Under the rotator of a stone clamp hangs a carriage that users shift in 40 mm steps to balance the load. Two of these parts hold it, 40 mm either side of its centre, and are drawn and refitted by hand on site. Each crosses two rails whose outer faces are 94 mm from the middle; the carriage's 6 mm sides run 1 mm inside the 6 mm rails, and all holes are 14.5 mm. A 60 mm round sleeve stands between the two. The weight with jolts is 9.2 kN, and a tilted load may put all of it on one. They must be secured at both ends with 6 mm linch pins. The need is 300 a year, in wet and dust.

If one pin takes the whole 9.2 kN, each end shears with 4.6 kN. At 14 mm diameter that is 30 N/mm². Bending over the 7 mm between the middles of carriage side and rail adds 4.6 kN × 7 mm / 269 mm³ = 120 N/mm². 42CrMo4 keeps the pin straight and its surface sound through years of being knocked in and out. The sleeve leaves room for 20 mm at most, so 14 mm stays 3 mm clear of it.

The pin has no head, so it can be drawn to whichever side is free. It is 216 mm long, 14 mm beyond each rail. The 6.3 mm cross holes are 97.5 mm from the middle, which leaves the linch pins 0.5 mm off the rails.

Bright bar already has the diameter; it is cut, chamfered 1 mm to find the holes, cross-drilled and zinc plated.

The part in FreeCAD (millimetres):

```python
"""Head pin."""

import FreeCAD as App
import Part
from FreeCAD import Vector

PIN_PLAY = 0.3
LINCH = 6
HEAD_Y = 88
HEAD_T = 6
HEAD_PIN = 14
PAIR = (1, -1)


def through(shape, d, length, *places):
    """Cuts a hole along Y that reaches half its length to either side of each place."""
    for p in places:
        shape = shape.cut(Part.makeCylinder(d / 2, length, p - Vector(0, length / 2, 0), Vector(0, 1, 0)))
    return shape


def linch_at(grip):
    """How far each linch pin lies from the middle of the pin; grip is the distance from there to a rail's outer face."""
    return grip + LINCH / 2 + 0.5


HEAD_GRIP = HEAD_Y + HEAD_T

half = HEAD_GRIP + 14
part = Part.makeCylinder(HEAD_PIN / 2, 2 * half, Vector(0, 0, -half))
part = part.makeChamfer(1, [e for e in part.Edges if isinstance(e.Curve, Part.Circle)])
part = through(part, LINCH + PIN_PLAY, HEAD_PIN + 2, *[Vector(0, 0, s * linch_at(HEAD_GRIP)) for s in PAIR])

result = part
Part.show(result)
```
